Left side of a launcher head's housing, taken off for service. Datum: base plate's top on the pan axis; x forward, y left.

- It joins the main shell on a plane at y 99 (z −45), leaning in 2°. The shell's outline there runs through (x, z) −194, −45; −189, 113; −130, 228; 21, 228 (a corner rounded to 50 mm); 77, 84; 93, −23. The shell's other corners are rounded to 10 mm. The lower edge steps from z −45 up to −23 between x −135 and −83.
- Base flange at y 104.5, with M4 nuts at x −153 and 20, z −16.
- Carrying handle: a 6 mm pivot at x 0, z 203, runs out from a frame ear at y 91.5. Its arm is 21 mm high, with its inner face at y 103, and folds back 15° below level.
- Air must pass low at the rear.
- Knocks from carrying; indoors.
- 2,000 a year.

The cover continues the shell's rounded shape and has to stand knocks, so it is moulded in ABS with a 3 mm wall. It is parted at its seam. The outer corners are rounded to 10 mm, and the seam lies 11 mm inside the side, so the whole rounding belongs to this piece and the joint falls on flat faces, save where it crosses the rounded corners of the shell's outline, the largest being the 50 mm curve at the top of the front.

Two bosses at the lower edge rest on the base flange, with recessed seats for M4 screw heads. At the top a boss fills the way from the ear to just short of the handle, with a 6.4 mm bore, so the handle's pivot also holds the cover and the arm can't rub the wall.

The side leans in, so lower down it stands further out: at z 150 it would reach y 103.2 and touch the folded arm. I sink the flank by 4.5 mm there, with a bevelled rim. The sunk field runs out at the rear, where it takes away the 10 mm rounding and leaves a blunt edge of about 135°.

Five slots, 4.5 mm high, pass the air at the rear.

The part in FreeCAD (millimetres):

```python
"""Left cover."""

import math
import FreeCAD as App
import Part
from FreeCAD import Vector


def sin(angle):
    return math.sin(math.radians(angle))


def cos(angle):
    return math.cos(math.radians(angle))


def tan(angle):
    return math.tan(math.radians(angle))


CLEAR = {3: 3.4, 4: 4.5, 5: 5.5, 6: 6.6}  # clearance holes
WALL, EDGE_R, CROWN_R = 3, 10, 50
SKIRT_Z, SILL_Z, ROOF_Z, SILL_STEP = -45, -23, 228, (-135, -83)
REAR_X, REAR_LEAN, SHOULDER_Z, REAR_SLOPE = -207, 1.8, 113, 27
SHOULDER_X = REAR_X + (SHOULDER_Z - SKIRT_Z) * tan(REAR_LEAN)
FRONT = ((21, ROOF_Z), (77, 84), (93, SILL_Z))  # the front's outline, x and z
HALF_W, SIDE_LEAN, REAR_HALF_W, SEAM = 110, 2, 80, 11  # the seam lies so far inside the side
FLANK = ((-260, -9), (-178, -9), (-22, 102), (-22, 163), (-260, 252))  # the sunk part of each side
FLANK_DEEP, FLANK_BEVEL = 4.5, 14
GILL_X, GILL_Z, GILL_PITCH, GILL_H, GILL_L = -172, 57, 10.5, 4.5, (42, 42, 42, 32, 20)
COVER_SCREWS, COVER_SCREW_Z, COVER_SEAT, COVER_PAD = (-153, 20), -16, 108, 104.5
HANDLE_Z = 203
HANDLE_Y = 103
DECK_Y = 91.5
LEFT, RIGHT = Vector(0, 1, 0), Vector(0, -1, 0)


def outline(points, y, inset=0):
    """A polygon in the x-z plane at y, drawn so far inside its points; a third number gives a corner its radius."""
    corners = []
    for i, point in enumerate(points):
        before, after = points[i - 1], points[(i + 1) % len(points)]
        here = Vector(point[0], y, point[1])
        back = (Vector(before[0], y, before[1]) - here).normalize()
        on = (Vector(after[0], y, after[1]) - here).normalize()
        middle = (back + on).normalize()
        half = math.degrees(back.getAngle(on)) / 2
        here = here + middle * (inset / sin(half))
        radius = point[2] - inset if len(point) > 2 else 0
        run = radius / tan(half)
        corners.append((here + back * run, here + middle * (radius / sin(half) - radius), here + on * run))
    edges = []
    for i, (start, mid, end) in enumerate(corners):
        if (end - start).Length > 1e-6:
            edges.append(Part.Arc(start, mid, end).toShape())
        edges.append(Part.makeLine(end, corners[(i + 1) % len(corners)][0]))
    return Part.Wire(edges)


def block(at, way, size=2000, height=1000):
    """A square block standing on the plane through a point, growing along the plane's normal."""
    box = Part.makeBox(size, size, height, Vector(-size / 2, -size / 2, 0))
    box.Placement = App.Placement(at, App.Rotation(Vector(0, 0, 1), way))
    return box


def peg(at, way, d, height, draft=0):
    if draft:
        return Part.makeCone(d / 2, d / 2 - height * tan(draft), height, Vector(*at), way)
    return Part.makeCylinder(d / 2, height, Vector(*at), way)


def side_y(z):
    return HALF_W - (z - SKIRT_Z) * tan(SIDE_LEAN)


def side_plane(s, inset=0):
    """A point and the normal of the left (1) or right (-1) side, facing out."""
    normal = Vector(0, s * cos(SIDE_LEAN), sin(SIDE_LEAN))
    return Vector(0, s * HALF_W, SKIRT_Z) - normal * inset, normal


def rear_x(z):
    return REAR_X + (z - SKIRT_Z) * tan(REAR_LEAN) if z < SHOULDER_Z else SHOULDER_X + (z - SHOULDER_Z) * tan(REAR_SLOPE)


def hull(inset):
    """The housing's rounded, facetted outside, or the room so far inside it. It runs on below the skirt."""
    low = SKIRT_Z - 30
    (x1, z1), (x2, z2) = FRONT[1:]
    points = [
        (rear_x(low), low),
        (x2 + (x2 - x1) * (z2 - low) / (z1 - z2), low),
        (x1, z1),
        (*FRONT[0], CROWN_R),
        (rear_x(ROOF_Z), ROOF_Z),
        (SHOULDER_X, SHOULDER_Z),
    ]
    profile = Part.Face(outline(points, HALF_W + 10, EDGE_R))
    core = profile.extrude(Vector(0, -2 * (HALF_W + 10), 0))
    for s in (1, -1):
        core = core.cut(block(*side_plane(s, EDGE_R)))
        for lean in (REAR_LEAN, REAR_SLOPE):  # the rear corners are cut at 45 degrees
            normal = Vector(-1, s, tan(lean) + tan(SIDE_LEAN)).normalize()
            core = core.cut(block(Vector(SHOULDER_X, s * REAR_HALF_W, SHOULDER_Z) - normal * EDGE_R, normal))
    core = core.removeSplitter().Solids[0]
    return Part.makeSolid(core.makeOffsetShape(EDGE_R - inset, 0.0001, inter=True, join=0))


def sunk(points, inset):
    """What is taken from the right side to sink the field inside these points, with a sloping rim."""
    origin, normal = side_plane(-1)
    slope = math.degrees(math.atan(FLANK_DEEP / FLANK_BEVEL))
    along = Vector(1, 0, 0)
    up = normal.cross(along)
    corners = [origin + along * x + up * (z - SKIRT_Z) for x, z in points]
    recess = block(origin - normal * (FLANK_DEEP + inset), normal, 700, 30)
    for a, b in zip(corners, corners[1:] + corners[:1]):
        inward = normal.cross(b - a).normalize()
        rim = inward * sin(slope) + normal * cos(slope)
        recess = recess.cut(block(a - rim * inset, rim * -1))
    return recess


def trim_skirt():
    """What is taken off the lower edge: deep at the rear, stepping up to the sill."""
    below = outline([(-260, SKIRT_Z), (SILL_STEP[0], SKIRT_Z), (SILL_STEP[1], SILL_Z), (130, SILL_Z), (130, -120), (-260, -120)], 150)
    return Part.Face(below).extrude(Vector(0, -300, 0))


def cover_room():
    return hull(WALL).cut(sunk(FLANK, WALL))


def make_right_cover():
    handle_y = side_y(HANDLE_Z)
    cover = hull(0).cut(sunk(FLANK, 0))
    cover = cover.cut(cover_room())
    seam, normal = side_plane(-1, SEAM)
    cover = cover.cut(block(seam, normal * -1))
    cover = cover.cut(trim_skirt())

    for k, length in enumerate(GILL_L):
        z = GILL_Z - k * GILL_PITCH
        slot = [
            (GILL_X, z - GILL_H / 2, 1.8),
            (GILL_X + length, z - GILL_H / 2, 1.8),
            (GILL_X + length, z + GILL_H / 2, 1.8),
            (GILL_X, z + GILL_H / 2, 1.8),
        ]
        deep = SEAM + 8
        near = outline(slot, -HALF_W - 1)
        far = outline(slot, -HALF_W - 1 + deep, deep * tan(1))
        cover = cover.cut(Part.makeLoft([near, far], True, True))

    for x in COVER_SCREWS:
        cover = cover.fuse(peg((x, -COVER_PAD, COVER_SCREW_Z), RIGHT, 10, COVER_SEAT - COVER_PAD, -3)).removeSplitter()
        cover = cover.cut(peg((x, -COVER_SEAT, COVER_SCREW_Z), RIGHT, 8.2, 4, -3))
        cover = cover.cut(peg((x, -COVER_SEAT, COVER_SCREW_Z), LEFT, CLEAR[4], 4))

    cover = cover.fuse(peg((0, 1 - handle_y, HANDLE_Z), RIGHT, 13, HANDLE_Y - handle_y + 0.8, 3))
    cover = cover.fuse(peg((0, -DECK_Y - 0.1, HANDLE_Z), RIGHT, 10.5, handle_y - DECK_Y - 1, -1.5)).removeSplitter()
    cover = cover.cut(peg((0, -DECK_Y, HANDLE_Z), RIGHT, 6.4, HANDLE_Y - DECK_Y, -0.6))
    return cover.removeSplitter()


result = make_right_cover().mirror(Vector(0, 0, 0), Vector(0, 1, 0))
Part.show(result)
```
